The front axle of a mecanum-wheeled cart rocks on a central pin, so that all four wheels stay loaded. Two of these cross members, one ahead of the wheels' axis and one behind, join the axle's two end plates and hang them on the pin. Each cart takes two, so 20 are needed a year.

Measured from the pin's axis:
- End plates: inner faces 138 to each side, 120 high, steel.
- Pin bush: 24 outside diameter, 8 long, pressed in.
- Motors: 60 square, axes 61 to each side at the pin's height. One passes through each side of the front member and is fitted from outside.
- Wheels: 205 to each side; together they carry up to 2 kN, shared by both members.
- The frame's floor lies 73 below the pin; the axle rocks 2.3° each way.

Welding to steel end plates points to steel: 8 mm S235, cut by laser. The thickness equals the bush's length, so the bush is held over all of it. The bore is reamed to 24 after welding, since heat would pull a finished bore out of shape. The laser therefore cuts it at 23.5, and so the program draws it: a hole cut at the finished 24 would leave the reamer nothing to cut.

The plate is 276 long, to fit between the end plates, and 120 high, like them. At full rock its lower corner drops 5.5 mm, which the 73 mm to the floor allows.

Each motor window is 71 x 74 with 5 mm corners, leaving at least 5 mm round the motor. That cuts the web to two strips 23 high, its weakest place. A quarter of the load, 500 N, bends them: 250 N × 35.5 mm/(8 × 23²/6) = 12.6 MPa, and the overall bending adds about 4. The steel has ample reserve.

Front and rear webs are the same piece, though only the front one needs the windows.

CAD program (build123d, mm):

```python
"""Cradle web."""

from build123d import *

SIDES = (1, -1)  # left, right
GEARBOX_Y = 138
BUSH_D = 24
REAMING = 0.5  # the laser cuts the bore this much smaller; it is reamed to the bush's 24 after welding
CRADLE_T = 8
CRADLE_H = 120
MOTOR_WINDOW = (26, 97, 37)  # from y, to y, half height


def outline(points):
    """A polygon; a point's third number rounds that corner."""
    with BuildSketch() as sketch:
        Polygon(*[p[:2] for p in points], align=None)
        for p in points:
            if len(p) > 2 and p[2]:
                fillet(sketch.vertices().sort_by_distance((p[0], p[1], 0))[0], p[2])
    return sketch.face()


def oblong(x0, x1, y0, y1, r=0):
    return [(x0, y0, r), (x1, y0, r), (x1, y1, r), (x0, y1, r)]


def prism(points, plane, start, end):
    with BuildPart() as part:
        extrude(plane.offset(start) * outline(points), amount=end - start, dir=plane.z_dir)
    return part.part


def upright(points, z0, z1):
    """From an outline in x, y."""
    return prism(points, Plane.XY, z0, z1)


def along(points, x0, x1):
    """From an outline in y, z."""
    return prism(points, Plane.YZ, x0, x1)


def block(x0, x1, y0, y1, z0, z1, r=0):
    return upright(oblong(x0, x1, y0, y1, r), z0, z1)


def rods(places, way, d, length, mode=Mode.ADD):
    with Locations(*[Plane(p, z_dir=way) for p in places]):
        Cylinder(d / 2, length, align=(Align.CENTER, Align.CENTER, Align.MIN), mode=mode)


def holes(places, way, d, depth):
    rods(places, way, d, depth, Mode.SUBTRACT)


def motor_windows(x0, x1, z):
    y0, y1, half = MOTOR_WINDOW
    for side in SIDES:
        add(along(oblong(side * y0, side * y1, z - half, z + half, 5), x0, x1), mode=Mode.SUBTRACT)


with BuildPart() as part:
    add(block(0, CRADLE_T, -GEARBOX_Y, GEARBOX_Y, -CRADLE_H / 2, CRADLE_H / 2))
    motor_windows(0, CRADLE_T, 0)
    holes([(0, 0, 0)], (1, 0, 0), BUSH_D - REAMING, CRADLE_T)

result = part.part
```
